At each supply terminal of a transformer's fuse block, current has to get from the field wire's screw to a fuse clip. This part is that path. Datum: the screw's centre.

The screw is an M4, tightened to 1.36 N m, which pulls about 1.36/(0.2 x 0.004) = 1,700 N. Above the part is a wire clamp, 9.6 mm wide and 8 mm long, with a rib along each side, 8.2 mm apart inside. Below is a 7 mm square nut, flush in a plastic seat. The plastic must not carry the screw's pull.

The fuse clip stands 18.1 mm from the screw. Its flat foot is 6.2 mm wide and 6.5 mm long, and clip and seat have holes there for a 2 mm rivet. The seat's top is flat, 9.9 mm wide, and runs from 21.3 mm on the clip's side to 4.9 mm beyond the screw.

Current is at most 380/240 = 1.58 A. The cabinet sees condensation and oil mist. Make 40,000 a year.

A flat strip does the whole job: 0.8 mm brass C260, stamped to 9 x 25.1 mm and tinned against tarnish. Running in one piece from screw to clip, it needs no joint between them.

It lies directly between wire clamp and nut, so the screw's pull closes through metal. The nut bears on 7² - 3.14 x 4.3²/4 = 34 mm², and 1,700/34 = 50 MPa is easy for brass. At 9 mm wide, the strip also reaches under the clamp's side ribs and still fits the 9.9 mm seat.

The screw hole is 4.3 mm. Beside it remain (9 - 4.3) x 0.8 = 3.8 mm², which 1.58 A loads with only 0.4 A/mm².

A 2.1 mm hole takes the rivet 18.1 mm away. If the full torque dragged the strip round, the rivet would hold it with 1.36/0.0181 = 75 N. The clip is also soldered on, so contact there does not depend on plastic staying tight. Corners are rounded 0.6 mm.

The model, in FreeCAD:

```python
"""Line terminal."""

import FreeCAD as App
import Part
from FreeCAD import Vector

STRIP_T, STRIP_W, CORNER_R = 0.8, 6, 0.6
RIVET_HOLE = 2.1
SCREW_Y = 34.6
SCREW_HOLE = 4.3
PAD = 9
PAD_L = 8
CLIP_Y = (-9.7, 16.5)

EDGE, TO_CLIP = STRIP_W / 2, CLIP_Y[1] - SCREW_Y

strip = Part.makeBox(PAD, PAD_L / 2 - (TO_CLIP - EDGE), STRIP_T, Vector(-PAD / 2, TO_CLIP - EDGE, 0))
corners = [e for e in strip.Edges if e.BoundBox.ZLength > STRIP_T / 2]
strip = strip.makeFillet(CORNER_R, corners)

screw_hole = Part.makeCylinder(SCREW_HOLE / 2, STRIP_T + 2, Vector(0, 0, -1))
rivet_hole = Part.makeCylinder(RIVET_HOLE / 2, STRIP_T + 2, Vector(0, TO_CLIP, -1))

result = strip.cut(screw_hole).cut(rivet_hole)
Part.show(result)
```
